- Latches a centrifuge rotor to its shaft; two work half a turn apart. 6,000 a year.
- Datum: shaft axis; z 0 at the pawl's underside; positions for the locked state.
- Pivot: 4.01 mm pin at x −10, y 0, in a slot 7.1 mm high with its roof at z 7.
- Locked: the tip stands over the rotor's ramp at radius 16.5, z 0.9; the ramp rises outward at 20°. A lopsided pull on the rotor lifts it with up to 180 N.
- Folded by 18°: all of it must pass a 28 mm bore.
- The rotor's conical mouth folds it from above.
- A pointed 9 mm pin, coming down the axis, must also fold it by 18°.
- Spring: 3 mm across, along x at y 10.2, z 3.5, pushing outward.
- Stop pin: 2 mm, at x −7.5, y −5, to allow 6° outward and 20.5° inward.
- Wet, some grit.

It is a flat lever, so I mill it from 420 bar, harden it, and grind the pivot hole to 4.1 mm.

The long arm reaches up in y and carries the latch. Its outer edge is an arc of R13.5 whose centre falls on the shaft axis when the pawl is folded, so it clears the bore by 0.5 mm. The underside of that edge is cut at 20° to lie on the ramp. A 30° lead-in on top lets the descending rotor bear on the tip, far from the pivot, where folding takes least force.

The short tooth lies beside the axis, its face 1.4 mm off it. Swinging 18° takes the face to 10 sin 18° + 1.4 = 4.5 mm, just the radius of the release pin.

A tail hooks round the stop pin, so one pin stops both ways. The throat is R4.2, open to a sturdy cutter. A shallow 4 mm socket keeps the spring in place while the pawl tilts.

The model, in OpenSCAD:

```openscad
// Pawl. Drawn locked, round the rotor's axis, with its underside at z 25, which is the brief's z 0: the long arm is wedged between ramp and cap, the tooth lies under the release pin.

$fn = 192;
eps = 0.01;

POCKET_D = 38;
DRIVE_R = 10;
RAMP_Z = 25;
RAMP_ANGLE = 20;  // a pawl crosses it aslant and so climbs 12 degrees, under the friction angle of 16.7
STOP_PIN_D = 2;
STOP_PIN_AT = [-7.5, -5];
PAWL_T = 7;
PAWL_R = 13.5;
PIVOT_D = 4.1;
PAWL_RAMP_W = 2.5;  // along the rim, so that the tip bears first
PAWL_SWING = 18;
PAWL_OUT = 6;
PAWL_FACE = -6;
PAWL_BACK = -2.8;
TAIL_END = -5.7;
TAIL_R = 1.6;
TOOTH_TIP = 1;
TOOTH_GAP = 2.8;
THROAT_R = 4.2;
// lead-ins for the sleeve's mouth and for the release pin's tip
LEAD_R = 12.4;
LEAD_ANGLE = 30;
TOOTH_LEAD = 0.5;
LEAD_SWING = 14;  // folded so far, the lead-in is concentric with the sleeve, which therefore bears on the tip, far from the pivot
PAWL_SPRING_Y = 10.2;
PAWL_SOCKET_D = 4;
PAWL_SOCKET_DEPTH = 1.5;  // wide and shallow, as the pawl tilts about the spring

// on the axis when folded
function folded_centre(swing) = DRIVE_R * [cos(swing) - 1, sin(swing)];
PAWL_CENTRE = folded_centre(PAWL_SWING);
LEAD_CENTRE = folded_centre(LEAD_SWING);
TAIL_X = (STOP_PIN_AT[0] + DRIVE_R) * cos(PAWL_OUT) + STOP_PIN_AT[1] * sin(PAWL_OUT) - STOP_PIN_D / 2 - DRIVE_R;
PAWL_SPRING_Z = RAMP_Z + PAWL_T / 2;

tooth = -TOOTH_GAP / 2;
foot = PAWL_R - PAWL_RAMP_W;
far = POCKET_D / 2;
top = RAMP_Z + PAWL_T;
throat_centre = [PAWL_FACE + THROAT_R, tooth + THROAT_R];
tail_centre = [TAIL_X + TAIL_R, PAWL_BACK - TAIL_R];

// quarter circle, clockwise from angle start
function quarter(centre, r, start) =
    [for (i = [0 : $fn / 4]) let (a = start - i * 360 / $fn) centre + r * [cos(a), sin(a)]];

module outline() {
    difference() {
        intersection() {
            polygon(concat(
                [[TOOTH_TIP, PAWL_BACK], [TOOTH_TIP, tooth]],
                quarter(throat_centre, THROAT_R, 270),
                [[PAWL_FACE, far], [-far, far], [-far, TAIL_END], [TAIL_X, TAIL_END]],
                quarter(tail_centre, TAIL_R, 180)
            ));
            translate(PAWL_CENTRE) circle(PAWL_R);
        }
        translate([-DRIVE_R, 0]) circle(d = PIVOT_D);
    }
}

// chamfer along the tooth, round the throat and up the arm's face
module tooth_lead() {
    hull()
        for (x = [throat_centre[0], far], y = [throat_centre[1], far])
            translate([x, y, top - TOOTH_LEAD - eps])
                cylinder(h = TOOTH_LEAD + 2 * eps, r1 = THROAT_R - eps, r2 = THROAT_R + TOOTH_LEAD + eps);
}

module sleeve_lead() {
    translate([LEAD_CENTRE[0], LEAD_CENTRE[1], top])
        rotate_extrude()
            polygon([
                [LEAD_R - eps * tan(LEAD_ANGLE), eps],
                [far, (LEAD_R - far) / tan(LEAD_ANGLE)],
                [far, eps]
            ]);
}

module ramp() {
    translate([PAWL_CENTRE[0], PAWL_CENTRE[1], RAMP_Z])
        rotate_extrude()
            polygon([
                [foot - eps / tan(RAMP_ANGLE), -eps],
                [far, -eps],
                [far, (far - foot) * tan(RAMP_ANGLE)]
            ]);
}

module spring_socket() {
    translate([PAWL_FACE - PAWL_SOCKET_DEPTH, PAWL_SPRING_Y, PAWL_SPRING_Z])
        rotate([90, 0, 90])
            cylinder(h = PAWL_SOCKET_DEPTH + eps, d = PAWL_SOCKET_D);
}

module pawl() {
    difference() {
        translate([0, 0, RAMP_Z]) linear_extrude(PAWL_T) outline();
        tooth_lead();
        sleeve_lead();
        ramp();
        spring_socket();
    }
}

pawl();
```
